A surface temperature probe needs a stem between its hot tip and its handle. The tip's housing has a socket 6.1 mm across and 5 mm deep, and its working face lies 36 mm ahead of that socket's mouth. The handle's bush has a socket 6.1 mm across and 12 mm deep, with its mouth 2 mm ahead of the handle's nose. Measured from that nose, the working face must be 200 to 270 mm away. Ceramic insulators 3.5 mm across, in short lengths, slide down the inside. The face may be knocked sideways with 20 N and pushed on the work with 150 N, and the stem must not stay bent. The tip sees 800 °C at times, while the handle end stays below 100 °C. We build 2,000 probes a year.

Side load settles the material. The stem is stock 304 stainless tube, 6 mm outside and 4 mm inside, which leaves the insulators 0.25 mm all round.

At 204 mm long, it shows 187 mm between the sockets and puts the working face 225 mm from the handle. The bending stress at the bush is then 20 × 223 / 17.0 = 262 MPa. Annealed tube yields at about 205 MPa, so the stock is hard drawn, with 500 MPa at yield. That strength is lost if the rear end is welded, so it has to be bonded. At the front socket the stress is only 42 MPa, and a weld does no harm.

As a column fixed at the handle, it buckles near 490 N, well above the 150 N push.

The tube is sawn and both ends are faced square, because they seat on the sockets' floors. A 0.2 mm chamfer outside helps them in.

CAD program (FreeCAD, mm):

```python
"""Stem."""

import FreeCAD as App
import Part
from FreeCAD import Vector

STEM_D, STEM_L = 6, 204
STEM_BORE = 4
EDGE = 0.2

X_AXIS = Vector(1, 0, 0)

stem = Part.makeCylinder(STEM_D / 2, STEM_L, Vector(0, 0, 0), X_AXIS)
rims = [e for e in stem.Edges if isinstance(e.Curve, Part.Circle)]
stem = stem.makeChamfer(EDGE, rims)
bore = Part.makeCylinder(STEM_BORE / 2, STEM_L, Vector(0, 0, 0), X_AXIS)

result = stem.cut(bore)
Part.show(result)
```
